The lower case of a 220 V bench centrifuge carries its drive, board and mains parts; 20,000 are needed a year. In mm from the spindle (x, y) and bench (z), rear +y: the upper case sits at z 19 on a 180 square with R64 corners, its rebate 1.3 in and 1.8 deep, and its bosses for 2.9 screws end at (±30, ±46, 30). Three M4 buffers stand at z 11, radius 27, at 60, 180 and 300 degrees, under a 68 x 88 steel block at z 21, notched R6.4 round the bosses, which may sway 1.2. A board lies at z 14.5, screwed at (41.5, ±53), (78.5, 22) and (78.5, -39). An inlet 27.2 x 31 at x -11, z 28 and a switch 12.8 x 19 at x 17, z 30 snap into 2 mm at y 89.8. The upper case is open there, with a pocket for their panel that is 58.8 wide at z 19 and ends at z 48.5. Feet with 6 mm stems, 7 high, go at (±59, ±59). Spills drip at (0, -75); tools reach in at (0, 0) and (70, -48).

The part is a tray with many fixed points, so I mould it in one piece. Flame-retardant ABS suits the mains and shrinks little, which keeps the snap-in windows true.

The floor is 2.5 mm thick and the sides lean 8 degrees for release. A tongue 1.5 mm high, 0.3 mm inside the rebate, locates the upper case. The four screw posts are hollow from below and rise to z 30. They also stop the steel block: their sides stand about 1.2 mm from its notches, and a wider foot with a rib ends at z 19.8, 1.2 mm under it.

Each buffer stands on a raised pad, recessed underneath so that a 2 mm skin takes the screw. The rear panel is about 2 mm thick and braced by three ribs, one of them between the two windows. A round cup with a 4 mm hole drains the drips past the electrics. Slots under motor and board let in air.

CAD program (CadQuery, mm):

```python
"""Base."""

import cadquery as cq
from math import copysign, cos, radians, sin, tan

WALL, DRAFT = 2.5, 1
SIDES = (1, -1)
FOOT_H = 7
SEAM_Z = 19
FLOOR_Z = FOOT_H + WALL
HALF, CORNER, BASE_LEAN = 90, 64, 8
TONGUE_IN, TONGUE_H = 1.6, 1.5
FEET = [(59 * i, 59 * j) for i in SIDES for j in SIDES]
FOOT_STEM = 6
CASE_SCREWS, POST_D, POST_Z = [(30 * i, 46 * j) for i in SIDES for j in SIDES], 10, 30
PILOT_D = 2.2
CLEAR_D = 3.4
VENTS, VENT_W, VENT_L = [(5 * i, 0) for i in (-3, -2, -1, 1, 2, 3)] + [(60 + 5 * i, -28) for i in range(-3, 4)], 2, 24
PANEL_X, PANEL_Y, PANEL_T, PANEL_Z, PANEL_RIBS = 28.5, 89.8, 2, 48, (-27.2, 6.6, 27.2)
INLET_X, INLET_Z, INLET_W, INLET_H = -11, 28, 27.2, 31
ROCKER_X = 17
ROCKER_Z = 30
ROCKER_W = 12.8
ROCKER_H = 19
WINDOWS = [(INLET_X, INLET_Z, INLET_W, INLET_H), (ROCKER_X, ROCKER_Z, ROCKER_W, ROCKER_H)]
HOOD_Y = 96
LATCH_Y = -75
MOUNT_R = 27
MOUNT_H = 10
MOUNT_Z = 11
ARMS = (60, 180, 300)
SWAY = 1.2
MOUNTS = [(MOUNT_R * cos(radians(a)), MOUNT_R * sin(radians(a))) for a in ARMS]
STUD_CLEAR = 4.6
MOUNT_UNDER = MOUNT_Z - 2
BALLAST_NOTCH = POST_D / 2 + SWAY + 0.2
BALLAST_Z = MOUNT_Z + MOUNT_H
BOARD_X = 60
BOARD_Z = 14.5
TRIMMER = (10, -48)
BOARD_HOLES = [(-18.5, 53), (-18.5, -53), (18.5, 22), (18.5, -39)]
BOARD_SCREWS = [(BOARD_X + x, y) for x, y in BOARD_HOLES]
FLOOR_HOLES, FLOOR_HOLE_D = [(0, LATCH_Y), (0, 0), (BOARD_X + TRIMMER[0], TRIMMER[1])], 4


def block(x, y, z, draft=0):
    """A box over the spans x and y, which narrows by its draft from z[0] to z[1]."""
    return (
        cq.Workplane("XY", origin=(sum(x) / 2, sum(y) / 2, z[0]))
        .rect(abs(x[1] - x[0]), abs(y[1] - y[0]))
        .extrude(z[1] - z[0], taper=draft)
    )


def pegs(places, d, z, draft=0):
    """Round pegs of diameter d at z[1], which widen by their draft toward z[0]."""
    h = z[1] - z[0]
    return (
        cq.Workplane("XY", origin=(0, 0, z[0]))
        .pushPoints(places)
        .circle(d / 2 + abs(h) * tan(radians(draft)))
        .extrude(h, taper=draft)
    )


def rounded_square(z, inset):
    side = 2 * (HALF - inset)
    sketch = cq.Sketch().rect(side, side).vertices().fillet(CORNER - inset)
    return cq.Workplane("XY", origin=(0, 0, z)).placeSketch(sketch)


def span(half):
    return (-half, half)


def stop_ribs(body, z):
    """From each case screw's post, 5 past the ballast's edge."""
    for x, y in CASE_SCREWS:
        body = body.union(block((x - 0.9, x + 0.9), (y, y - copysign(BALLAST_NOTCH + 5, y)), z, 0.5))
    return body


base = (
    rounded_square(SEAM_Z, 0)
    .extrude(FOOT_H - SEAM_Z, taper=BASE_LEAN)
    .faces("<Z")
    .edges()
    .fillet(3.5)
    .union(rounded_square(SEAM_Z, TONGUE_IN).extrude(TONGUE_H, taper=3))
    .cut(rounded_square(SEAM_Z + TONGUE_H, WALL).extrude(FLOOR_Z - SEAM_Z - TONGUE_H, taper=BASE_LEAN))
    .faces(cq.selectors.NearestToPointSelector((0, 0, FLOOR_Z)))
    .edges()
    .fillet(1)
)

# Rear panel
base = base.union(
    block(span(PANEL_X + 0.5), (PANEL_Y - PANEL_T - 0.35, HALF + 1), (FLOOR_Z, PANEL_Z), 0.5)
).cut(block(span(PANEL_X + 0.6), (PANEL_Y, HOOD_Y), (FLOOR_Z, PANEL_Z)))
for x in PANEL_RIBS:
    base = base.union(block((x - 1.05, x + 1.05), (80, PANEL_Y - 1), (FLOOR_Z, PANEL_Z - 2), 0.5))
for x, z, w, h in WINDOWS:
    base = base.cut(
        block((x - w / 2 - 0.1, x + w / 2 + 0.1), (84, HOOD_Y), (z - h / 2 - 0.1, z + h / 2 + 0.1))
    )

# Hollow posts for the case screws, which stop the ballast sideways and from below; pads for the mounts, posts for the board
base = base.union(pegs(CASE_SCREWS, POST_D, (FLOOR_Z, POST_Z), DRAFT)).union(
    pegs(CASE_SCREWS, POST_D + 1, (FLOOR_Z, BALLAST_Z - SWAY), DRAFT)
)
base = stop_ribs(base, (FLOOR_Z, BALLAST_Z - SWAY))
base = (
    base.cut(pegs(CASE_SCREWS, 6.4, (FOOT_H, POST_Z - WALL), DRAFT))
    .cut(pegs(CASE_SCREWS, CLEAR_D, (FOOT_H, POST_Z)))
    .union(pegs(MOUNTS, 13.5, (FLOOR_Z, MOUNT_Z), 3))
    .cut(pegs(MOUNTS, 9, (FOOT_H, MOUNT_UNDER), 3))
    .cut(pegs(MOUNTS, STUD_CLEAR, (FOOT_H, MOUNT_Z)))
    .union(pegs(BOARD_SCREWS, 6, (FLOOR_Z, BOARD_Z), DRAFT))
    .cut(pegs(BOARD_SCREWS, PILOT_D, (BOARD_Z, FLOOR_Z - 1), 0.6))
    .cut(pegs(FEET, FOOT_STEM, (FOOT_H, FLOOR_Z)))
)

# A cup that drains what is spilt into the latch, and the ways to the motor's shaft and the speed trimmer
base = (
    base.union(pegs([(0, LATCH_Y)], 18, (FLOOR_Z, FLOOR_Z + 4), DRAFT))
    .cut(pegs([(0, LATCH_Y)], 15, (FLOOR_Z + 4, FLOOR_Z), DRAFT))
    .cut(pegs(FLOOR_HOLES, FLOOR_HOLE_D, (FOOT_H, FLOOR_Z)))
)
vents = (
    cq.Workplane("XY", origin=(0, 0, FOOT_H))
    .pushPoints(VENTS)
    .slot2D(VENT_L, VENT_W, 90)
    .extrude(WALL)
)
base = base.cut(vents)

result = base
```
